Four posts carry a hobby servo above the frame plate of a gripper. Measure from the plate's upper face, on the post's axis.

- The servo's lug must rest 10 mm above the plate.
- From below, an M3 screw reaches 5 mm into the post.
- From above, an M3 screw reaches 4 mm in. It clamps a plastic lug with a 4.2 mm hole that opens to the lug's edge through a 2.6 mm slot.
- The servo's case wall passes 3.65 mm from the axis.
- Clamp force is about 250 N; at stall, the servo and its crank add about 20 N sideways.
- Indoor use. Yearly need: 80,000.

The room beside the servo case limits the radius to less than 3.65 mm, and the end must still cover a 4.2 mm hole. Standard 6 mm bar fits with 0.65 mm to spare. After the 0.3 mm edge chamfer, a ring 0.6 mm wide supports the lug. Less the slot, that is about 7.5 mm², so 250 N presses the plastic with 33 MPa. A 5 mm post would leave almost no ring.

I turn it from 6061-T6, which is light and cuts cleanly, and part it off at 10 mm. The M3 thread runs right through. The two screws take 9 mm together, so their ends stay 1 mm apart. Both ends are identical, with a 3.2 mm countersunk mouth to start the screw, and the post can be fitted either way up.

The part in CadQuery (millimetres):

```python
"""Standoff. Tapped M3 right through."""

import cadquery as cq

POST_DIAMETER, POST_CHAMFER = 6.0, 0.3
STANDOFF_LENGTH, STANDOFF_MOUTH = 10.0, 3.2  # the countersink leads the screw in
M3 = 3.0

standoff = (
    cq.Workplane("XY")
    .circle(POST_DIAMETER / 2)
    .extrude(STANDOFF_LENGTH)
    .edges("%CIRCLE")
    .chamfer(POST_CHAMFER)
)
for face in ("<Z", ">Z"):
    standoff = standoff.faces(face).workplane(origin=(0, 0, 0)).cskHole(M3, STANDOFF_MOUTH, 90)

result = standoff
```
